This part stays bolted to a robot tool's bracket; a gripper is set on it and taken off with one key, from the sides.

Datum: the bracket's face, Z = 0, on the gripper's axis.
- Bracket: 31.5 mm pilot bore, 5 deep; four M6 threads on a 50 mm circle at 45° to X; a 6 mm dowel at X 25, standing 4 mm proud.
- Gripper: flat underside at Z = 5, 93 mm long in X and 51 mm wide in Y. Its ends are cut back to X ±40.45 up to Z 14.7, with M4 threads there at Y ±6.5, Z 10. Two 3 mm holes at X ±36 position it.
- The bracket carries two grippers, their axes 84° apart, on faces that meet at a ridge; its third face is bolted to the robot's wrist. With this part in place, a straight 4 mm key must pass through it to a wrist bolt: at (6.5, −6.5) on one gripper's face and at (−6.5, 6.5) on the other's, on Z = 0, leaning 42° outward in Y. The same part serves both faces.

Worst load: 160 N along Y at Z 190. Coolant splash. 600 a year.

The gripper sits flat at Z = 5, so the plate is 5 mm thick and its M6 bolts are countersunk flush with that face. A 31.47 mm spigot, 3.5 mm high, centres it in the bracket.

The side screws need something to pull against, so a lug rises at each end to Z 14.5, from X 40.5 to 46.5. Counterbores 4.1 mm deep hide the M4 heads and leave 1.9 mm under them. The 160 N load makes 30 N m. Tipping over the gripper's edge, 25.5 mm off, that is about 1.2 kN, or on average 300 N for each of the four screws.

Two 3 mm pins are pressed in at X ±36, so the gripper returns to its place. The slanted holes are 5 mm, to pass a 4 mm key.

It is milled from 6061-T6. Spigot, outline and pin holes share one set-up, which ties the gripper's position to the pilot.

The part in CadQuery (millimetres):

```python
"""Base flange."""

from math import cos, radians, sin
import cadquery as cq

ISO_PCD, ISO_PILOT, ISO_DOWEL = 50, 31.5, 6
SLIP = 0.03  # off a shaft that slides into its hole
TIGHT, EASY = 0.02, 0.05  # off the hole that holds a dowel, on the hole that slides over it
EDGE = 0.4
SPLAY = 84  # between the grippers' axes
BRACKET_FACE = 80.5
SEAT = 39  # from the ridge to a gripper's axis
WRIST_CLOCK = 15  # the wrist bolts are turned so that a key passes the flange bolts
KEY_WAY = 5
BODY_Y = 14.5
FOOT_X = 46.5
BEVEL_W, BEVEL_H, BLEND = 3, 2, 1
FLANGE_D, FLANGE_T, SPIGOT_H = 67, 5, 3.5
LUG_X = 40.5
LUG_Z = 14.5
SIDE_SCREW_Y, SIDE_SCREW_Z, SIDE_SINK = 6.5, 10, 4.1
LOCATOR_X = 36
LOCATOR_D = 3
CORNER_R = 3.2
SCREWS = {2: (0.4, 2.2, 3.8, 1.5), 3: (0.5, 3.4, 5.5, 2.5), 4: (0.7, 4.5, 7, 3), 6: (1, 6.6, 10, 5)}
SUNK_HEAD = 2.24  # ISO 10642, in diameters


def polar(length, angle):
    return length * cos(radians(angle)), length * sin(radians(angle))


BRACKET_H = BRACKET_FACE * sin(radians(SPLAY / 2))


def bolt_circle(start):
    return [polar(ISO_PCD / 2, start + 90 * k) for k in range(4)]


SEATS = [
    cq.Location((0, 0, 0), (1, 0, 0), 180 - side * SPLAY / 2) * cq.Location((0, side * SEAT, 0))
    for side in (1, -1)
]
KEY_WAYS = [
    seat.inverse * cq.Location((x, y, BRACKET_H))
    for seat, (x, y) in zip(SEATS, bolt_circle(WRIST_CLOCK)[::-2])
]  # in a gripper's frame


def foot_section():
    x, y = FOOT_X, BODY_Y
    return [
        (x, y - BEVEL_H), (x - BEVEL_W, y), (BEVEL_W - x, y), (-x, y - BEVEL_H),
        (-x, BEVEL_H - y), (BEVEL_W - x, -y), (x - BEVEL_W, -y), (x, BEVEL_H - y),
    ]


flange = (
    cq.Workplane("XY")
    .polyline(foot_section())
    .close()
    .extrude(LUG_Z)
    .edges("|Z")
    .fillet(BLEND)
)
flange = flange.cut(
    cq.Workplane("XY", origin=(0, 0, FLANGE_T)).rect(2 * LUG_X, FLANGE_D).extrude(LUG_Z)
)
flange = flange.union(cq.Workplane("XY").circle(FLANGE_D / 2).extrude(FLANGE_T))
flange = (
    flange.edges("|Z")
    .filter(lambda e: abs(e.Center().x) < FLANGE_D / 2 - 0.01)
    .fillet(CORNER_R)
)

spigot = (
    cq.Workplane("XY")
    .circle((ISO_PILOT - SLIP) / 2)
    .extrude(-SPIGOT_H)
    .faces("<Z")
    .chamfer(2 * EDGE)
)
flange = flange.union(spigot)  # ISO 9409-1-50-4-M6, male

top = cq.Workplane("XY", origin=(0, 0, FLANGE_T))
flange = (
    flange.copyWorkplane(top)
    .pushPoints(bolt_circle(45))
    .cskHole(SCREWS[6][1], SUNK_HEAD * 6, 90, FLANGE_T)
    .copyWorkplane(top)
    .pushPoints([(ISO_PCD / 2, 0)])
    .hole(ISO_DOWEL + EASY, FLANGE_T)
    .copyWorkplane(top)
    .pushPoints([(LOCATOR_X, 0), (-LOCATOR_X, 0)])
    .cskHole(LOCATOR_D - TIGHT, LOCATOR_D - TIGHT + 2 * EDGE, 90, FLANGE_T)
)

for side in (1, -1):
    lug_face = cq.Plane((side * FOOT_X, 0, SIDE_SCREW_Z), (0, 1, 0), (side, 0, 0))
    flange = (
        flange.copyWorkplane(cq.Workplane(lug_face))
        .pushPoints([(SIDE_SCREW_Y, 0), (-SIDE_SCREW_Y, 0)])
        .cboreHole(SCREWS[4][1], SCREWS[4][2] + 0.5, SIDE_SINK, FOOT_X - LUG_X)
    )

for key_way in KEY_WAYS:  # the wrist bolts are turned with the flanges in place
    flange = flange.cut(
        cq.Workplane(cq.Plane(key_way)).circle(KEY_WAY / 2).extrude(-BRACKET_H)
    )

result = flange
```
